- Housing of a small boat's pump-jet. It surrounds the impeller and ties motor, guide vanes, nozzle and hull mount together.
- Datum: shaft axis; z forward from the impeller hub's aft face.
- Impeller: 60 mm across, blades from z 3.5 to 18.5.
- Motor base: four arms on a 64.94 mm circle, z 28 to 40; M3 threads in their tips at z 34, 45° from the vertical. The lower two also hold a guard.
- Guide vanes: rim 64.1 mm across, z −24.3 to −14.2, with a 3.6 mm key at the bottom.
- Nozzle: M70 × 1 from aft, stopped at z −16.
- Hull mount: saddle of radius 36.75 mm on top; two M3 screws at z −10.5, 14° each side.
- Hull tunnel: 76 mm wide. A 4 mm rubber seal at z 22 fills the gap.
- Loads: 91 N thrust, 1.3 N m torque.
- Fresh and salt water, sand. 300 a year.

Everything here shares one axis, so I turn it from 6061 tube in two chuckings and hard-anodise it against sand and salt.

The bore is 61.5 mm, which leaves 0.75 mm round the impeller. Forward it opens to 65 mm for the motor's arms, and aft to 64.5 mm for the vanes' rim. Steps at z 28 and −14 locate both. A 4 mm notch in the aft end takes the vanes' key, so their torque doesn't load the nozzle's thread.

Outside it is 73.5 mm, to suit the saddle; that leaves 1.25 mm to the tunnel. A groove 5 mm wide holds the rubber seal.

The male thread ends at a shoulder with a 2 mm relief, so the nozzle seats squarely. The wall is thinnest there, 1.95 mm, but still has 407 mm² of section.

Four countersunk holes lead to the arms' threads. The upper two screws lie flush; the lower two come through the guard. The wall is 6 mm thick at the saddle, enough for M3 threads.

The part in FreeCAD (millimetres):

```python
"""Duct. Its groove takes the rubber seal; a notch in its aft end keys the guide vanes."""

import FreeCAD as App
import Part
from FreeCAD import Vector

CLEAR = {2: 2.4, 3: 3.4, 4: 4.5, 6: 6.6, 12: 12.3, 16: 16.3, 20: 20.3}
DUCT_R = 36.75
RACE_R = 30.75
DUCT_AFT = -24
DUCT_SHOULDER = -16
DUCT_FORE = 44
NOZZLE_THREAD = 70
VANE_SEAT_R = 32.25
VANE_SEAT_Z = -14
VANE_KEY = (4, 2)
COLLAR_Z = 22
DUCT_GROOVE_R = 35
DUCT_GROOVE_WIDTH = 5
ARM_SEAT_R = 32.5
ARM_AFT = 28
ARM_FORE = 40
ARM_ANGLES = (45, 135, 225, 315)
ARM_SCREW_Z = (ARM_AFT + ARM_FORE) / 2
FOOT_SCREW_Z, FOOT_SCREW_ANGLES = -10.5, (76, 104)


def outline(corners):
    """A face from corners (r, z), drawn anticlockwise."""
    points = [Vector(r, 0, z) for r, z in corners]
    return Part.Face(Part.makePolygon(points + points[:1]))


def radial(angle, r, z):
    """On a cylinder about z, its own z pointing outward."""
    turn = App.Placement(Vector(0, 0, 0), App.Rotation(Vector(0, 0, 1), angle))
    return turn * App.Placement(Vector(r, 0, z), App.Rotation(Vector(0, 1, 0), 90))


def countersunk(depth):
    """A hole for an M3 countersunk screw whose head lies at z = 0."""
    r = CLEAR[3] / 2
    profile = outline([(0, -depth), (r, -depth), (r, r - 3.36), (4.36, 1), (0, 1)])
    return profile.revolve(Vector(0, 0, 0), Vector(0, 0, 1), 360)


THREAD_R = NOZZLE_THREAD / 2
DUCT_OUT = [(THREAD_R - 0.7, DUCT_AFT), (THREAD_R, DUCT_AFT + 0.7), (THREAD_R, DUCT_SHOULDER), (DUCT_R - 0.3, DUCT_SHOULDER), (DUCT_R, DUCT_SHOULDER + 0.3),
            (DUCT_R, DUCT_FORE - 1.5), (DUCT_R - 1.5, DUCT_FORE)]
DUCT_IN = [(ARM_SEAT_R + 1, DUCT_FORE), (ARM_SEAT_R, DUCT_FORE - 1), (ARM_SEAT_R, ARM_AFT), (RACE_R, ARM_AFT),
           (RACE_R, VANE_SEAT_Z), (VANE_SEAT_R, VANE_SEAT_Z), (VANE_SEAT_R, DUCT_AFT + 0.4), (VANE_SEAT_R + 0.4, DUCT_AFT)]
RELIEF = 2
DUCT_RELIEF_R = THREAD_R - 0.8


def groove(r, z, width):
    """The ring that a grooving tool takes, down to r, about z."""
    base = Vector(0, 0, z - width / 2)
    return Part.makeCylinder(r + 2, width, base).cut(Part.makeCylinder(r, width, base))


duct = outline(DUCT_OUT + DUCT_IN).revolve(Vector(0, 0, 0), Vector(0, 0, 1), 360)
duct = duct.cut(groove(DUCT_RELIEF_R, DUCT_SHOULDER - RELIEF / 2, RELIEF)).removeSplitter()
duct = duct.cut(groove(DUCT_GROOVE_R, COLLAR_Z, DUCT_GROOVE_WIDTH))
duct = duct.cut(Part.makeBox(VANE_KEY[0], 10, VANE_KEY[1], Vector(-VANE_KEY[0] / 2, -THREAD_R - 5, DUCT_AFT)))
for a in ARM_ANGLES:
    duct = duct.cut(countersunk(6).transformed(radial(a, DUCT_R - 0.15, ARM_SCREW_Z).toMatrix()))
for a in FOOT_SCREW_ANGLES:
    hole = Part.makeCylinder(1.5, 9, Vector(0, 0, -9))
    duct = duct.cut(hole.transformed(radial(a, DUCT_R + 1, FOOT_SCREW_Z).toMatrix()))

result = duct.removeSplitter()
Part.show(result)
```
